The innermost section of a small flying wing's right wing gives the spars their aerofoil. Datum is the leading edge at the body joint, with distances outboard and aft. The chord there is 462 mm and the section 39 mm deep; 890 mm outboard the chord is 165 mm, its leading edge 689 mm further aft and 91 mm higher, with straight lines between. The next section meets it on a line from 349 mm outboard, 270 aft, to 190 outboard, 545 aft. Two 3 mm spar plates, swept 35°, cross the joint 102 and 256 mm aft, 35 and 28 mm deep; the rear one ends 220 mm outboard, inside this section. Strips 12 mm wide and 4 mm high lie along the front one's forward face, top and bottom. A 13 mm cable plug sits 15 mm behind that spar. The spars take the bending; the surface sees about 560 Pa at 4 g. Yearly need: two.

The spars carry the wing, so this section only has to hold its shape, pass air load into the plates and resist twist. About 0.113 m² at 560 Pa makes 63 N.

PA12 powder printing lets me fill the aerofoil with cells that run along the span. Skins and webs are 1 mm. Most cells are hexagons, three rows deep ahead of and just behind the main spar and two rows further aft; plain boxes fill the thin tail. Every cell is open at both ends, since loose powder must come out.

The spar slots are 3.3 mm wide, 0.15 mm a side for adhesive, and the front one widens for the strips. Behind it an oval passage, about 30 mm wide at the body joint, takes the plug and its leads. The piece measures about 580 mm corner to corner, so it is printed lying diagonally in the machine.

The model, in CadQuery:

```python
"""Right wing root, as it lies in the printer.

The left one is drawn first, with x toward the left wing tip, y aft from the aircraft's nose and z up;
the leading edge at the body joint is then at (370, 736, 0). NEST turns it about the origin, and the last step mirrors it.
"""

import math
import cadquery as cq

BODY = [(0, 14, 1170, -21, 60, 61, 10, -76, -82, -44),
        (25, 28, 1170, -21, 58, 60, 10, -72, -80, -43),
        (50, 68, 1170, -21, 55, 57, 9, -66, -75, -39),
        (75, 136, 1170, -20, 51, 52, 7, -60, -67, -32),
        (100, 232, 1170, -18, 46, 46, 3, -54, -58, -23),
        (130, 340, 1171, -15, 41, 39, -1, -48, -46, -12),
        (175, 452, 1175, -12, 35, 32, -3, -39, -33, -6),
        (250, 584, 1184, -7, 28, 23, -2, -27, -19, -4),
        (320, 684, 1192, -3, 24, 19, -1, -20, -12, -3),
        (370, 736, 1198, 0, 22, 17, -1, -17, -10, -3)]
ROOT, TIP = BODY[-1], (1260, 1425, 1590, 91, 104, 109, 111, 88, 98, 109)
WING_SKIN = 1.0
CELL_WEB = 1.0
BOND = 0.15
SWEEP = 35
SPAR_AT = 0.22
REAR_SPAR_Y = 992
SPAR_T = 3
SPAR_END_X = 1305
REAR_SPAR_END_X = 590
BOOM, BOOM_U = (12, 4, 50), (4, 1076)  # carbon strips on the main spar: width, thickness, length of each scarfed end; from and to along the spar
HINGE_AT = 0.59
HINGE_X = 691
WING_CUTS = (-70, 330)  # bonded joints
NEST = (-85, 50, -39)


def sin(a): return math.sin(math.radians(a))


def cos(a): return math.cos(math.radians(a))


def tan(a): return math.tan(math.radians(a))


def pierced(body, rooms, way):
    """The shape less many long rooms that lie side by side along a way."""
    along = cq.Plane(origin=(0, 0, 0), normal=way).location
    tools = cq.Compound.makeCompound(rooms).moved(along.inverse)
    cut = cq.Workplane(obj=body.val().moved(along.inverse)).cut(tools)
    return cq.Workplane(obj=cut.val().moved(along))


def fair(rows, t):
    """The row at t on smooth curves through the given rows; t is the first column."""
    def slope(k):
        a, b, c = rows[max(k - 1, 0)], rows[k], rows[min(k + 1, len(rows) - 1)]
        p, q = b[0] - a[0], c[0] - b[0]
        return [((v - u) / p * q + (w - v) / q * p) / (p + q) if p and q else (w - u) / (p + q) for u, v, w in zip(a, b, c)]
    k = max([0] + [i for i in range(len(rows) - 1) if rows[i][0] <= t])
    h = rows[k + 1][0] - rows[k][0]
    f = (t - rows[k][0]) / h
    return [(1 + 2 * f) * (1 - f) ** 2 * a + f * (1 - f) ** 2 * h * p + f * f * (3 - 2 * f) * b + f * f * (f - 1) * h * q for a, b, p, q in zip(rows[k], rows[k + 1], slope(k), slope(k + 1))]


def foil_terms(p, q, e):
    """One side of an aerofoil as a polynomial in the root of the chord fraction, from its heights at 25, 64 and 100 %."""
    p, q = (p - 0.25 * e) / 0.375, (q - 0.64 * e) / 0.288
    a, b = (0.64 * p - 0.25 * q) / 0.39, (0.75 * q - 0.36 * p) / 0.39
    return 0, a, e, b - 2 * a, 0, a - b


def foil_height(heights, f):
    return sum(c * math.sqrt(max(f, 0)) ** k for k, c in enumerate(foil_terms(*heights)))


def row_at(x):
    """The streamwise section at x, in the body or the wing."""
    wing = lambda x: [a + (b - a) * (x - ROOT[0]) / (TIP[0] - ROOT[0]) for a, b in zip(ROOT, TIP)]
    return wing(x) if x > ROOT[0] else fair([*BODY, wing(ROOT[0] + 1)], x)


def row_sides(r):
    return [z - r[3] for z in r[4:7]], [z - r[3] for z in r[7:10]]


def foil(x):
    r = row_at(x)
    poles = lambda terms: [sum(math.comb(k, j) / math.comb(5, j) * terms[j] for j in range(k + 1)) for k in range(6)]
    top, bottom = ([(r[1] + (r[2] - r[1]) * f, r[3] + h) for f, h in zip(poles((0, 0, 1, 0, 0, 0)), poles(foil_terms(*side)))] for side in row_sides(r))
    return cq.Workplane("YZ", origin=(x, 0, 0)).bezier(top).lineTo(*bottom[-1]).bezier(bottom[::-1]).wire().val()


def skin_z(x, y, side):
    """Height of the upper (1) or lower (-1) skin; side 0 is midway between them."""
    r = row_at(x)
    top, bottom = (r[3] + foil_height(h, (y - r[1]) / (r[2] - r[1])) for h in row_sides(r))
    return (top + bottom + side * (top - bottom)) / 2


def on_chord(x, f, side=0):
    r = row_at(x)
    y = r[1] + f * (r[2] - r[1])
    return cq.Vector(x, y, skin_z(x, y, side))


X, Z = cq.Vector(1, 0, 0), cq.Vector(0, 0, 1)
OUTBOARD = cq.Vector(cos(SWEEP), sin(SWEEP), 0)
FORWARD = cq.Vector(sin(SWEEP), -cos(SWEEP), 0)
# upright planes: x along the spar, y up, normal forward
SPARS = {"main": cq.Plane((ROOT[0], on_chord(ROOT[0], SPAR_AT).y, 0), OUTBOARD, FORWARD), "rear": cq.Plane((ROOT[0], REAR_SPAR_Y, 0), OUTBOARD, FORWARD)}
SPANWISE = (OUTBOARD + Z * ((on_chord(TIP[0], SPAR_AT).z - on_chord(ROOT[0], SPAR_AT).z) * cos(SWEEP) / (TIP[0] - ROOT[0]))).normalized()
HINGE_WAY = (on_chord(TIP[0], HINGE_AT) - on_chord(HINGE_X, HINGE_AT)).normalized()
HINGE = cq.Plane(on_chord(HINGE_X, HINGE_AT), HINGE_WAY, HINGE_WAY.cross(Z.cross(HINGE_WAY)))


def spar_edges(k, u):
    """Lower and upper edge of a spar at u along it."""
    p = SPARS[k].toWorldCoords((u, 0, 0))
    return [round(skin_z(p.x, p.y, s) - s * (WING_SKIN + 0.7), 1) for s in (-1, 1)]


def spar_outline(k):
    joint = ((TIP[0] if k == "main" else REAR_SPAR_END_X) - ROOT[0]) / cos(SWEEP)
    (low, high), (tip_low, tip_high) = spar_edges(k, 0), spar_edges(k, joint)
    end = [(joint, tip_low + 2), (joint, tip_high - 2)]
    if k == "main":
        reach = (SPAR_END_X - ROOT[0]) / cos(SWEEP)
        middle = (tip_low + tip_high) / 2 + (reach - joint) * SPANWISE.z + 1
        end = [(joint, tip_low), (reach, middle - 3), (reach, middle + 3), (joint, tip_high)]
    return [(0, low), *end, (0, high)]


def spar_slot(k):
    outline = spar_outline(k)
    low = len(outline) // 2
    points = [(u + (0.5 if u else -6), z + (-0.3 if i < low else 0.3) - (0 if u else 6 * SPANWISE.z)) for i, (u, z) in enumerate(outline)]
    return cq.Workplane(SPARS[k]).workplane(offset=-SPAR_T / 2 - BOND).polyline(points).close().extrude(SPAR_T + 2 * BOND)


def boom_edges(u):
    """Outer faces of the lower and the upper strip at u along the main spar."""
    ps = [SPARS["main"].toWorldCoords((u, 0, SPAR_T / 2 + v)) for v in (0, BOOM[0] + BOND)]
    return [s * (min(s * skin_z(p.x, p.y, s) for p in ps) - WING_SKIN - 0.7) for s in (-1, 1)]


BOOM_LINES = [[cq.Vector(u, boom_edges(u)[k] + (0.5 - k) * BOOM[1], 0) for u in BOOM_U] for k in (0, 1)]


def main_slot():
    """The slot for the main spar and its strips."""
    corners = [a + (b - a) * f + cq.Vector(0, s * (BOOM[1] / 2 + BOND), 0) for (a, b), s in zip(BOOM_LINES, (-1, 1)) for f in (-0.02, 1.02)[::-s]]
    strips = (
        cq.Workplane(SPARS["main"])
        .workplane(offset=SPAR_T / 2 + 0.05 - 0.2)
        .polyline([(c.x, c.y) for c in corners])
        .close()
        .extrude(BOOM[0] + 0.2 + BOND)
    )
    return spar_slot("main").union(strips)


def inset(points, by):
    """A convex polygon, anticlockwise, with its sides moved inward."""
    out = []
    for a, b, c in zip(points[-1:] + points, points, points[1:] + points[:1]):
        n, m = (X.cross(d.normalized()) for d in (b - a, c - b))
        out.append(b + (n + m) * (by / (1 + n.dot(m))))
    return out


def cells(x0, x1, start, end, columns, rows):
    """Cells along the span between two lines of the wing: hexagons in so many rows, or plain boxes where rows is 0."""
    if rows:
        corners = ((2, 0), (1, 1), (-1, 1), (-2, 0), (-1, -1), (1, -1))
        shapes = [[(min(max(3 * c + du, 0), 3 * columns) / (3 * columns), (v + dv) / rows) for du, dv in corners if abs(v + dv) <= rows and (abs(du) < 2 or abs(v) == rows or 0 <= 3 * c + du <= 3 * columns)]
                  for c in range(columns + 1) for v in range(1 - rows - c % 2, rows + 1, 2)]
    else:
        shapes = [[((c + du) / columns, v) for du, v in ((1, -1), (1, 1), (0, 1), (0, -1))] for c in range(columns)]
    return [cell(x0, x1, start, end, shape) for shape in shapes]


def cell(x0, x1, start, end, shape):
    def outline(x):
        points = []
        for u, v in shape:
            f = start(x) + u * (end(x) - start(x))
            middle = on_chord(x, f)
            points.append(middle + Z * (v * (on_chord(x, f, 1).z - middle.z - WING_SKIN + CELL_WEB / 2)))
        return cq.Wire.makePolygon(inset(points, CELL_WEB / 2), close=True)
    return cq.Solid.makeLoft([outline(x0), outline(x1)], True)


def line(f, aft=0):
    """A line of the wing at a chord fraction, moved aft by some millimetres."""
    return lambda x: f + aft / (row_at(x)[2] - row_at(x)[1])


def rear_spar_line(aft):
    return lambda x: (REAR_SPAR_Y + (x - ROOT[0]) * tan(SWEEP) + aft - row_at(x)[1]) / (row_at(x)[2] - row_at(x)[1])


SLEEVE, PASSAGE_TO = 3.2, 0.295
OVAL = [(1, -0.4), (1, 0.4), (0.88, 0.8), (0.68, 1), (0.32, 1), (0.12, 0.8), (0, 0.4), (0, -0.4), (0.12, -0.8), (0.32, -1), (0.68, -1), (0.88, -0.8)]


def nose_cells(x0, x1, columns, rows):
    """The cells ahead of the main spar, and the cable passage behind it."""
    ahead = line(SPAR_AT, -SLEEVE - BOOM[0] / cos(SWEEP))
    return [*cells(x0, x1, line(0.015), line(0.06), 1, 0), *cells(x0, x1, line(0.06), ahead, columns, rows), cell(x0, x1, line(SPAR_AT, SLEEVE), line(PASSAGE_TO), OVAL)]


def along_hinge(s0, s1, y0=-600, y1=400):
    return cq.Workplane(HINGE).transformed(offset=(s0, y0, -150)).box(s1 - s0, y1 - y0, 300, centered=False)


def make_left_wing_root():
    x0, x1 = ROOT[0] - 1, 770
    rooms = nose_cells(x0, x1, 4, 3) + cells(x0, x1, line(PASSAGE_TO), line(0.41), 4, 3) + cells(x0, x1, line(0.41), rear_spar_line(-SLEEVE), 3, 2)
    rooms += cells(x0, 660, rear_spar_line(SLEEVE), line(0.76), 3, 2) + cells(x0, 660, line(0.76), line(0.94), 3, 0)
    rooms += main_slot().solids().vals() + spar_slot("rear").solids().vals()
    wing = cq.Workplane(obj=cq.Solid.makeLoft([foil(ROOT[0] + 0.05), foil(TIP[0] - 0.05)], True))
    return pierced(wing.intersect(along_hinge(-600, WING_CUTS[0] - 0.05)), rooms, SPANWISE)


piece = (
    make_left_wing_root()
    .rotate((0, 0, 0), (0, 0, 1), NEST[2])
    .rotate((0, 0, 0), (0, 1, 0), NEST[1])
    .rotate((0, 0, 0), (1, 0, 0), NEST[0])
)

result = piece.mirror("YZ")
```
